Design the wheel that drives a rubber track from a hydraulic travel drive. The track's links have a pitch of 52.5 along its cords, which lie 9 outside its inner face; between each two links is a hole 31 long and 26 wide, and the guide horns stand 29 apart. The drive's case is 200 in diameter and offers a flange with nine M12 threads on a 226 circle. One turn must move the track by 1.05 m. Peak torque is 1,200 N m in both directions, and grit runs through the mesh all the time. Two go on each vehicle, 120 a year.

A turn of 1.05 m at 52.5 pitch means 20 teeth. The cords then run at a radius of 167, so the links seat on a root circle just under 158.

Peak torque puts 7.2 kN on the track. If one tooth takes it all, 9 above its root, a root 24 long and 20 thick sees 34 MPa. Strength is no problem, so wear decides: C45 plate, with the teeth induction hardened to 50 HRC.

A 20 mm plate leaves 3 each side in the track's hole and 4.5 to the horns. The teeth are 18 high and narrow toward the tip, with rounded corners, so they enter the 31 mm holes freely. For 120 a year I cut the profile by laser and leave it so; hobbing would add nothing for such a loose mesh. The bore is 200.5, and nine holes of 13.5 are drilled.

The model, in build123d:

```python
"""Sprocket."""

import math
from functools import cache
from build123d import *

CLEAR = {3: 3.4, 4: 4.5, 5: 5.5, 6: 6.6, 8: 9, 10: 11, 12: 13.5, 16: 17.5, 20: 22}  # ISO 273 clearance holes
SPROCKET_R = 158
TEETH = 20
SPROCKET_T = 20
TOOTH_H = 18
SPROCKET_PCD = 226
SPROCKET_BOLTS = 9
DRIVE_D = 200


def sin(degrees):
    return math.sin(math.radians(degrees))


def cos(degrees):
    return math.cos(math.radians(degrees))


def circle_of(diameter, count, start=0):
    """The points of a bolt circle."""
    return [(diameter / 2 * cos(start + 360 * k / count), diameter / 2 * sin(start + 360 * k / count)) for k in range(count)]


def polygon(corners, chamfered=False):
    """A face through corners (u, v) or (u, v, size): size rounds that corner, or chamfers it."""
    points, runs = [Vector(*c[:2]) for c in corners], []
    for k, corner in enumerate(corners):
        p, size = points[k], corner[2] if len(corner) > 2 else 0
        back, on = (points[k - 1] - p).normalized(), (points[(k + 1) % len(points)] - p).normalized()
        half = math.acos(max(-1, min(1, back.dot(on)))) / 2
        if not size:
            runs.append([p])
        elif chamfered:
            runs.append([p + back * size, p + on * size])
        else:
            reach = size / math.tan(half)
            runs.append([p + back * reach, p + (back + on).normalized() * (size / math.sin(half) - size), p + on * reach])
    edges = []
    for run, following in zip(runs, runs[1:] + runs[:1]):
        if len(run) > 1:
            edges.append(Edge.make_three_point_arc(*run) if len(run) == 3 else Edge.make_line(*run))
        if (following[0] - run[-1]).length > 1e-6:
            edges.append(Edge.make_line(run[-1], following[0]))
    face = Face(Wire(edges))
    return face if face.normal_at().Z > 0 else -face


class Outline(BaseSketchObject):
    """A polygon whose corners (u, v, radius) are rounded."""

    def __init__(self, corners, mode=Mode.ADD):
        super().__init__(polygon(corners), mode=mode)


class Holes(BaseSketchObject):
    """Round holes of one diameter."""

    def __init__(self, points, diameter):
        super().__init__(Compound([Face(Wire.make_circle(diameter / 2)).translate((*p, 0)) for p in points]), mode=Mode.SUBTRACT)


@cache
def make_sprocket():
    """. The links seat on the root circle."""
    root, tip, step = SPROCKET_R - 0.1, SPROCKET_R + TOOTH_H, 360 / TEETH
    polar = lambda r, a: (r * cos(a), r * sin(a))
    with BuildPart() as sprocket:
        with BuildSketch():
            Outline([(*polar(r, k * step + a), radius) for k in range(TEETH) for r, a, radius in ((root, -4.4, 8), (tip, -1.7, 4), (tip, 1.7, 4), (root, 4.4, 8))])
            Holes([(0, 0)], DRIVE_D + 0.5)
            Holes(circle_of(SPROCKET_PCD, SPROCKET_BOLTS), CLEAR[12])
        extrude(amount=SPROCKET_T)
    return sprocket.part


result = make_sprocket()
```
